A truck's steered drive wheel hangs from a housing that also encloses its first gear stage and oil. Heights are from the floor. The gearbox column below ends at 340 mm, and its top face comes no nearer than 79 mm to the steering axis. A shaft rises from it, 116 mm from that axis; its upper bearing, 52 mm in diameter, stands 5 mm out, and the housing must hold its outer ring down. The shaft's gear has a tip diameter of 188 mm, from 375 to 400 mm. The motor's pinion, 52 mm over its tips, turns on the steering axis, with its washer down to 368 mm. The tyre's top is at 330 mm, and a lid closes the housing at 412 mm. The wheel's load, up to 10 kN, passes along the steering axis into the lid. Braking adds up to 7.4 kN along the ground, at the tyre's foot. Oil should just wet the gear. 100 a year, from -25 to 40 °C.

The housing is a pear-shaped tub round a large and a small gear, with an offset load and an oil bath. Welding it would take many seams that must not leak. Grey iron, sand-cast with its mouth up, gives it in one piece and damps gear noise.

The load acts 79 mm beyond the column's edge and bends the floor with 10 × 79 = 790 N m. A floor 22 mm thick and about 224 mm wide keeps this near 44 MPa, even without the walls' help. It fills the height from 340 to 362 mm and leaves 6 mm under the washer and 10 mm over the tyre. Braking tips the column fore and aft with 7.4 × 340 = 2,516 N m. At most half of this bends the floor on each side of the column, where it is about 235 mm long: near 66 MPa. Even added up, the two make 110 MPa, under half the strength of a common grey iron of 250 MPa.

The walls are 17 mm thick at the top, to hold eight M8 threads and two dowels for the lid. With 1.5 degrees of draft, the cavity still clears the large gear by 4 mm. Four M10 screws go down into the column, and a 5 mm recess below fits over the bearing; its shoulder holds the outer ring down. A port at 386 mm sets the oil level, so the gear dips about 6 mm; a breather's port lies opposite.

The part in FreeCAD (millimetres):

```python
"""Gear pan."""

import math
import FreeCAD as App
import Part
from FreeCAD import Vector

SIDES = (-1, 1)
SPUR_MODULE, PINION_TEETH, SPUR_TEETH = 2, 24, 92
OFFSET = SPUR_MODULE * (PINION_TEETH + SPUR_TEETH) / 2
B30205 = (25, 52, 16.25, 15, 13)
CASE_TOP = 340
CAST_DRAFT = 1.5
COLUMN_BEARING_TOP = 345
CASE_BOLTS = [(s * 36, y) for s in SIDES for y in (-148, -100)]
PAN_FLOOR = 362
PAN_TOP = 412
PAN_R = 116
PAN_NOSE = 51
PAN_WALL = 17
OIL_LEVEL_Z, OIL_VENT_Z, PAN_SPOT = 386, 400, (20, 2)  # about 2 litres of 75W-90, with the gearbox below; the spur wheel dips 6
PAN_DOWEL_DEPTH = 14
PORT = 12
PITCH = {3: 0.5, 4: 0.7, 5: 0.8, 6: 1, 8: 1.25, 10: 1.5, 12: 1.75, 16: 2}
CLEAR = {3: 3.4, 4: 4.5, 5: 5.5, 6: 6.6, 8: 9, 10: 11, 12: 13.5, 16: 17.5}
UP = Vector(0, 0, 1)
DOWN = Vector(0, 0, -1)


def on_z(z, points):
    return [Vector(x, y, z) for x, y in points]


def ring(r, n, start=0, u=0, v=0):
    return [(u + r * math.cos(math.radians(start + 360 * k / n)), v + r * math.sin(math.radians(start + 360 * k / n))) for k in range(n)]


def egg(z, a, b):
    """The hull of two circles (u, v, r)."""
    p, q = Vector(a[0], a[1], z), Vector(b[0], b[1], z)
    way = (q - p).normalize()
    spread = math.degrees(math.acos((a[2] - b[2]) / (q - p).Length))
    left = App.Rotation(UP, spread).multVec(way)
    right = App.Rotation(UP, -spread).multVec(way)
    return Part.Wire([
        Part.Arc(p + left * a[2], p - way * a[2], p + right * a[2]).toShape(),
        Part.LineSegment(p + right * a[2], q + right * b[2]).toShape(),
        Part.Arc(q + right * b[2], q + way * b[2], q + left * b[2]).toShape(),
        Part.LineSegment(q + left * b[2], p + left * a[2]).toShape(),
    ])


def drill(points, way, d, depth):
    """Holes from each point along way."""
    return [Part.makeCylinder(d / 2, depth, point, way) for point in points]


def blind(points, way, d, depth):
    """Drilled holes that end in the drill's point."""
    return [
        Part.makeCylinder(d / 2, depth, point, way).fuse(Part.makeCone(d / 2, 0, 0.3 * d, point + way * depth, way))
        for point in points
    ]


def tap(points, way, d, depth):
    """Blind threads, drilled two and a half pitches deeper."""
    pitch = PITCH[d]
    return drill(points, way, d, depth) + blind(points, way, d - pitch, depth + 2.5 * pitch)


COLUMN = (0, -OFFSET)
LID_HOLES = [*(p for k, p in enumerate(ring(PAN_R - PAN_WALL / 2, 9, 10, 0, -OFFSET)) if k not in (1, 2, 3)), *ring(PAN_NOSE - PAN_WALL / 2, 3, 30)[:2]]
PAN_DOWELS = [ring(PAN_R - PAN_WALL / 2, 1, a, 0, -OFFSET)[0] for a in (190, 350)]
PAN_PORTS = [(Vector(s * (PAN_R - PAN_SPOT[1]), -OFFSET, z), Vector(s, 0, 0)) for s, z in ((1, OIL_LEVEL_Z), (-1, OIL_VENT_Z))]


def make_gear_pan_casting():
    """Houses the spur stage."""
    lean = math.tan(math.radians(CAST_DRAFT))

    def outline(z, wall, way):
        inset = wall + way * (PAN_TOP - z) * lean
        return egg(z, (0, -OFFSET, PAN_R - inset), (0, 0, PAN_NOSE - inset))

    outside = Part.makeLoft([outline(z, 0, -1) for z in (CASE_TOP, PAN_TOP)], True, True)
    inside = Part.makeLoft([outline(z, PAN_WALL, 1) for z in (PAN_FLOOR, PAN_TOP)], True, True)
    pan = outside.cut(inside).removeSplitter()
    floor_edges = [e for e in pan.Edges if abs(e.CenterOfMass.z - PAN_FLOOR) < 0.1]
    return pan.makeFillet(4, floor_edges)


def make_gear_pan():
    """The plug on the +x side fills it and gives the level; the breather stands opposite."""
    pan = make_gear_pan_casting()
    for holes in (
        drill(on_z(COLUMN_BEARING_TOP, [COLUMN]), DOWN, B30205[1], COLUMN_BEARING_TOP - CASE_TOP),
        drill(on_z(PAN_FLOOR, [COLUMN]), DOWN, 44, PAN_FLOOR - CASE_TOP),
        drill(on_z(PAN_FLOOR, CASE_BOLTS), DOWN, CLEAR[10], PAN_FLOOR - CASE_TOP),
        blind(on_z(CASE_TOP, CASE_BOLTS), UP, 15, 5),
        tap(on_z(PAN_TOP, LID_HOLES), DOWN, 8, 18),
        blind(on_z(PAN_TOP, PAN_DOWELS), DOWN, 6, PAN_DOWEL_DEPTH),
    ):
        for hole in holes:
            pan = pan.cut(hole)
    for point, way in PAN_PORTS:
        pan = pan.cut(Part.makeCylinder(PAN_SPOT[0] / 2, 2 * PAN_SPOT[1], point, way))
        pan = pan.cut(Part.makeCylinder(PORT / 2, PAN_WALL + 1, point, way * -1))
    return pan.removeSplitter()


result = make_gear_pan()
Part.show(result)
```
